- Fills the gap between a square-tube handle arm and the welded cheek beside it, one on each side.
- Gap: the cheeks stand 31 apart nominally and the arm is 30 wide. Welding shifts the cheeks, so the fill is chosen at assembly.
- Datum: the pivot bolt, M8. A lock screw, M6, lies 32 further along the arm.
- Arm: its side is flat for 24 across, centred on the bolts, and starts 16 behind the pivot.
- Cheek: its rounded edge lies 42 from the pivot.
- Pressed flat by both bolts, with 15 kN in all; no sliding once set.
- Wet hall, painted steel on both sides.
- 40 a year.

Without a fill, the bolts would have to bend the welded cheeks inward before they gripped the arm. A flat shim takes up the gap instead.

Nominally each side has 0.5 mm between bare steel faces. But cheek and arm are both painted, and two coats of about 0.07 leave only 0.36: a shim of 0.5 would be 0.14 too thick for a nominal bracket. So it is cut from 0.3 sheet, and the bolts close the last 0.06. The gap is measured after painting. Other thicknesses can be cut from the same outline when a bracket comes out wide or narrow.

The outline is a slot shape, 20 wide and 52 long, round both bolts. It stays on the flat of the tube and ends at the cheek's edge, so nothing shows. Both bolts pass through it, so it can't turn or fall out.

Stainless 304 needs no paint, which would blur so thin a size. It is laser-cut with holes of 9 and 6.6, then tumbled, since a burr would spoil the fit.

CAD program (OpenSCAD, mm):

```openscad
// Arm shim.

$fn = 96;

LOCK_R = 32;
ARM_SHIM = 0.3;  // for a nominal gap of 0.5 less two coats of paint; the shims are picked to suit the welded cheeks
INSERT_WIDTH = 20;
M6_CLEAR = 6.6;
M8_CLEAR = 9;
INSERT_HOLES = [[0, M8_CLEAR], [LOCK_R, M6_CLEAR]];  // x, diameter
eps = 0.01;

module insert_outline() {
    hull()
        for (x = [0, LOCK_R])
            translate([x, 0])
                circle(d = INSERT_WIDTH);
}

difference() {
    linear_extrude(ARM_SHIM)
        insert_outline();
    for (hole = INSERT_HOLES)
        translate([hole[0], 0, -eps])
            cylinder(d = hole[1], h = ARM_SHIM + 2 * eps);
}
```
